A robot's arm is stopped when a soft pad in its underside runs against an upright bolt on the fixed joint ring. This part surrounds the bolt's shank between ring and head.

- Bolt: M8 cap screw of class 12.9, fully tightened, head 13 mm in diameter and 8 mm high.
- The bolt runs in a groove 15 mm wide, whose roof is 17.5 mm above the ring. Nothing may touch the groove's walls or roof.
- The pad spans heights from 3.2 to 17.5 mm above the ring, and should be met over nearly all of that.
- The blow is about 7 kN sideways, at either end of the swing.
- The pad must not be cut by edges.
- 400 a year.

Without a sleeve the 8 mm bolt head would sit on the ring and meet only the lowest third of the pad. An 8 mm sleeve lifts the head, and together they form a post 16 mm high. It covers 12.8 of the pad's 14.3 mm and leaves 1.5 mm under the groove's roof.

The outside is 13 mm, equal to the head, so the pad meets one even cylinder with 1 mm free on each side in the groove. The bore is 8.2 mm, close to the shank. The outer edges are broken by only 0.2 mm, which spares the pad and keeps the end faces wide. At the bore that would be too little: the fillet under the bolt's head may reach 9.2 mm in diameter, and the bore's mouth would be only 8.6 mm, so the head could rest on its fillet and not on the sleeve's face. The bore's chamfer is therefore 0.5 mm, which opens the mouth to 9.2 mm, at both ends so that the sleeve can't go in the wrong way up.

Those faces carry the bolt's full tension, so the sleeve is turned from C45 and not from soft steel. Untreated C45 isn't enough, though. The tension is about 30 kN, or 515 MPa on the 58 mm² that the chamfers leave of the sleeve's foot. The blow lands on average 9.6 mm above the ring, bends the sleeve's foot with 67 N m and adds up to 478 MPa, which makes 993 MPa at the foot's edge. Untreated, C45 yields at about 340 to 500 MPa: the sleeve would be squashed and the bolt would lose its tension. It is therefore hardened and tempered to 40 to 45 HRC, where it yields at about 1100 MPa or more.

That alone doesn't keep the bolt tight, for the ring under the sleeve is of stainless steel 303, which yields at about 240 MPa when annealed. The sleeve's foot presses the ring with the same 515 MPa, and with 993 MPa at its edge in a blow. A ring of 303 would be dented, and the bolt would still lose its tension. The ring's designer is therefore asked to make it of stainless 17-4PH, aged to condition H900, where it yields at 1170 MPa or more.

The part in CadQuery (millimetres):

```python
"""Shoulder stop sleeve."""

import cadquery as cq

# A sleeved bolt on the ring runs in a groove of the arm. A lug ends the groove, with a urethane pad on each side.
bolt = 8
sleeve_d = 13
sleeve_h = 8


def stop_sleeve():
    """The bore's wider chamfers clear the fillet under the bolt's head. Of C45, hardened and tempered to 40 to 45 HRC."""
    return (
        cq.Workplane("XY")
        .circle(sleeve_d / 2)
        .extrude(sleeve_h)
        .edges("%CIRCLE")
        .chamfer(0.2)
        .faces(">Z")
        .workplane(origin=(0, 0, sleeve_h))
        .hole(bolt + 0.2)
        .edges("%CIRCLE")
        .edges(cq.selectors.RadiusNthSelector(0))
        .chamfer(0.5)
    )


result = stop_sleeve()
```
